Status light has to travel from a backplane lamp to a window at the front of a drive tray, along the tray's left rail. From the middle of the front face of the tray's frame, behind the handle (x right, y back), the lamp shines forward at x -37.7 from just behind y 178, and the window is at x -33.8, y -17.6. Two of these parts lie one above the other at 3.0 mm pitch. The rail can be grooved and pierced from outside. Its inner face is near x -36.3 up to y 62, and near x -35.7 from y 69 on; nothing may stand inside x -35.1 there, where the drive sits. The drive plate's steel flange, 0.5 thick, lines that face from y 70 to 160.5, with a window for both parts from y 120.5 to 125.7. No glue is allowed, and the part must stay in place through handling. The yearly need is 400,000.

Clear polycarbonate carries the light in a bar 1.6 × 1.4 mm, which leaves 1.6 between the two at their pitch. Two shallow jogs bring it from x -37.7 to -33.8. Their bends have 25 mm radius, over 15 times the bar's width, to keep light from escaping. Both ends are square.

Without glue, the bar holds itself. A barb at y 44 catches on the rail's inner face. Further back, two toes pass through the rail and slide back to hook about 0.9 behind it, and a small tooth then drops into a hole and locks them. The toes are 0.45 thick and reach in to x -35.1, the limit that the drive sets.

The mould is polished and gated half way along, so that no gate mark lies on either end.

The part in OpenSCAD (millimetres):

```openscad
/* Light pipe. x and y are measured from the middle of the frame's front face; z = 0 is the middle of the bar's own height. */

$fn = 96;

BAY_W = 70.2;
LENGTH = 178;
SPACER_IN = 36.2;
POST_Y = -17.6;
PIPE_W = 1.6;
PIPE_H = 1.4;
PIPE_BAY_X = -36.8;
BARB_Y = 44;
BARB_L = 3;
BARB_H = 0.6;
PIPE_NOSE_X = -33.8;
PIPE_REAR_X = -37.7;
PIPE_JOGS = [9, 23, 59, 68];
PIPE_R = 25;
PIPE_END = LENGTH - 1;
TOE_YS = [124, 173];  // hook behind the rail's wall
TOE_STEM = 1.6;
TOE_L = 1.1;
TOE_T = 0.45;
TOE_LEAD = 0.15;
TOE_X = -BAY_W / 2 - TOE_T;  // the toes end flush with the drive bay
TOOTH_Y = 162;  // locks the toes
TOOTH_L = 2.5;
TOOTH_H = 0.6;

xs = [PIPE_NOSE_X, PIPE_NOSE_X, PIPE_BAY_X, PIPE_BAY_X, PIPE_REAR_X, PIPE_REAR_X];
ys = concat([POST_Y + 0.1], PIPE_JOGS, [PIPE_END]);
path = [for (i = [0 : len(xs) - 1]) [xs[i], ys[i]]];
last = len(path) - 1;
arc_steps = 8;  // facets per bend

function heading(i) = atan2(path[i + 1].y - path[i].y, path[i + 1].x - path[i].x);
function normal(h) = [-sin(h), cos(h)];

// Bend at corner i, d to the left of the path
function bend(i, d) =
    let (
        h = heading(i - 1),
        turn = heading(i) - h,
        r = sign(turn) * PIPE_R,
        centre = path[i] - r * tan(turn / 2) * [cos(h), sin(h)] + r * normal(h)
    )
    [for (k = [0 : arc_steps]) centre + (d - r) * normal(h + turn * k / arc_steps)];

// Whole side of the pipe, d to the left of the path
function side(d) = concat(
    [path[0] + d * normal(heading(0))],
    [for (i = [1 : last - 1]) each bend(i, d)],
    [path[last] + d * normal(heading(last - 1))]
);

module pipe() {
    left = side(PIPE_W / 2);
    right = side(-PIPE_W / 2);
    polygon(concat(left, [for (i = [len(right) - 1 : -1 : 0]) right[i]]));
}

// A barb snaps through the rail's slot and catches on its inner face
module barb() {
    catch = -SPACER_IN - 0.05;
    top = PIPE_H / 2;
    translate([0, BARB_Y, 0])
        rotate([90, 0, 0])
            linear_extrude(height = BARB_L, center = true)
                polygon([
                    [catch, -top],
                    [catch + 1.3, -top],
                    [catch + 1.3, top - 0.1],
                    [catch + 0.3, top + BARB_H],
                    [catch, top + BARB_H]
                ]);
}

// The toes pass through the groove's floor and slide back behind it, until the tooth drops into its hole
module tooth() {
    floor_x = PIPE_REAR_X + PIPE_W / 2;
    polygon([
        [PIPE_REAR_X, TOOTH_Y],
        [floor_x + TOOTH_H, TOOTH_Y],
        [floor_x + TOOTH_H, TOOTH_Y + 0.8],
        [floor_x, TOOTH_Y + TOOTH_L]
    ]);
}

module toe() {
    polygon([
        [PIPE_REAR_X, -TOE_STEM],
        [TOE_X + TOE_T, -TOE_STEM],
        [TOE_X + TOE_T, TOE_L],
        [TOE_X + TOE_LEAD, TOE_L],
        [TOE_X, TOE_L - TOE_LEAD],
        [TOE_X, 0],
        [PIPE_REAR_X, 0]
    ]);
}

union() {
    linear_extrude(height = PIPE_H, center = true)
        union() {
            pipe();
            tooth();
            for (y = TOE_YS)
                translate([0, y])
                    toe();
        }
    barb();
}
```
